A server power module is held in its bay by a spring latch inside its left wall. Measure y from the module's front edge, x inward from the wall's inner face, z from the latch's centreline.
- Fixing: a flat seat at x 1.2 mm, ending at y 137, with 3 mm rivets at y 124 and 133.
- At rest the latch lies against the wall's end at y 185. A stop stands at x 5.65, y 185.
- The wall is 0.8 mm thick, with two slots 10.6 × 2.4 mm centred at y 169.2, z ±8.3.
- The bay's retaining edge is at y 174. Engage it at least 2 mm beyond the wall's outer face, hold a 100 N pull, and snap in by itself on insertion.
- A moulded pad, 3.6 mm thick, is pressed inward at y 206 with under 20 N. Its outer face stays at least 3 mm inside the wall's outer face.
- Quantity: 100,000 a year.

Spring and catch can be one strip: 420 stainless, 0.8 mm thick and 13 mm wide, stamped soft in a progressive die and hardened to 48 HRC.

From the seat to the thumb is 69 mm, which gives a rate of about 1 N/mm. Preload and the travel that frees the teeth need about 14 N. At the rear rivet's hole, 73 mm from the thumb, that makes 14 × 73 / (9.9 × 0.8² / 6) = 970 MPa, below the roughly 1,300 MPa at which this steel yields.

A kink of 1.5 degrees would bring the leaf from the raised seat back to the wall at its end, but it would only touch the wall there, with no preload. The 14 N counts on 4 degrees more, so the kink is 5.5 degrees, and the wall's end holds the leaf sprung. At the catch it widens to 18 mm, and both edges fold outward into teeth that stand 2.3 mm beyond the wall. They are square behind, to hold, and ramped in front, to ride over the bay's edge.

Past the module's end the leaf jogs 5.4 mm inward, which leaves the thumb room beside the pad. A 4 mm hole near the tip lets the plastic lock through.

CAD program (CadQuery, mm):

```python
"""Latch, in its free shape, before the wall's end springs it.

The origin lies on the leaf's outer face at the kink, on the centreline: x 1.2, y 139 in the brief.
x points inward; y runs along the leaf, which leans 5.5 degrees toward the wall when free, and 1.5 when fitted.
"""

from math import atan2, copysign, degrees, tan
import cadquery as cq

L = 185
T = 0.8
LATCH_Y = 139
LATCH_W = 13
LATCH_ROOT = 20
LATCH_R = 1.2
SEAT_H = 1.2
RIVET_D = 3
LATCH_LEAN = degrees(atan2(SEAT_H, L - LATCH_Y))  # brings the leaf to the wall's end
LATCH_PRELOAD = 4  # degrees more, which press it there
LATCH_KINK = LATCH_LEAN + LATCH_PRELOAD
LATCH_RIVETS = (LATCH_Y - 15, LATCH_Y - 6)
CATCH_Y, CATCH_L, CATCH_H, CATCH_Z = 174, 9, 3.4, 9
JOG_Y = 192
JOG = 5.4
LATCH_TIP = 210


def sheet(plane, points, t=T, r=LATCH_R):
    """Sketches bent sheet about its middle line."""
    points = [cq.Vector(*p) for p in points]
    runs = [(b - a).normalized() for a, b in zip(points, points[1:])]
    normals = [cq.Vector(-u.y, u.x) for u in runs]

    def side(s):
        line = [points[0] + normals[0] * s]
        for i, p in enumerate(points[1:-1]):
            u, v = runs[i], runs[i + 1]
            turn = atan2(u.cross(v).z, u.dot(v))
            radius = copysign(r + t / 2, turn)
            setback = radius * tan(turn / 2)
            start, end = p - u * setback, p + v * setback
            centre = start + normals[i] * radius
            middle = centre + (p - centre).normalized() * abs(radius - s)
            line += [start + normals[i] * s, middle, end + normals[i + 1] * s]
        line.append(points[-1] + normals[-1] * s)
        return [(p.x, p.y) for p in line]

    left, right = side(t / 2), side(-t / 2)[::-1]
    outline = plane.moveTo(*left[0])
    for line in (left, right):
        if line is right:
            outline = outline.lineTo(*line[0])
        for i in range(1, len(line) - 1, 3):
            outline = outline.lineTo(*line[i]).threePointArc(line[i + 1], line[i + 2])
        outline = outline.lineTo(*line[-1])
    return outline.close()


def across(y):
    """The x, z plane at y; it looks toward -y, the module's front edge."""
    return cq.Workplane("XZ", origin=(0, y, 0))


jog, tip, catch = JOG_Y - LATCH_Y, LATCH_TIP - LATCH_Y, CATCH_Y - LATCH_Y
root = cq.Location((0, 0, 0), (0, 0, 1), -LATCH_KINK)
root_end = (root * cq.Location((T / 2, -LATCH_ROOT, 0))).toTuple()[0][:2]

latch = sheet(
    cq.Workplane("XY"),
    [root_end, (T / 2, 0), (T / 2, jog), (T / 2 + JOG, jog + JOG * 0.8), (T / 2 + JOG, tip)],
).extrude(LATCH_W / 2, both=True)

# two teeth, square behind and ramped in front
teeth = sheet(
    across(catch),
    [(-CATCH_H, CATCH_Z - T / 2), (T / 2, CATCH_Z - T / 2), (T / 2, T / 2 - CATCH_Z), (-CATCH_H, T / 2 - CATCH_Z)],
).extrude(CATCH_L)
ramp = (
    cq.Workplane("XY")
    .polyline([(-T, catch - CATCH_L), (-CATCH_H, catch - 1.5), (-CATCH_H, catch - CATCH_L)])
    .close()
    .extrude(CATCH_Z, both=True)
)
latch = latch.union(teeth).cut(ramp)

rivets = (
    cq.Workplane("YZ", origin=(T / 2, 0, 0))
    .pushPoints([(y - LATCH_Y, 0) for y in LATCH_RIVETS])
    .circle(RIVET_D / 2 + 0.05)
    .extrude(T, both=True)
    .rotate((0, 0, 0), (0, 0, 1), -LATCH_KINK)
)
latch = latch.cut(rivets)

# keys the thumb pad
key = cq.Workplane("YZ", origin=(JOG + T / 2, tip - 5, 0)).circle(2).extrude(T, both=True)
latch = latch.cut(key)

result = latch
```
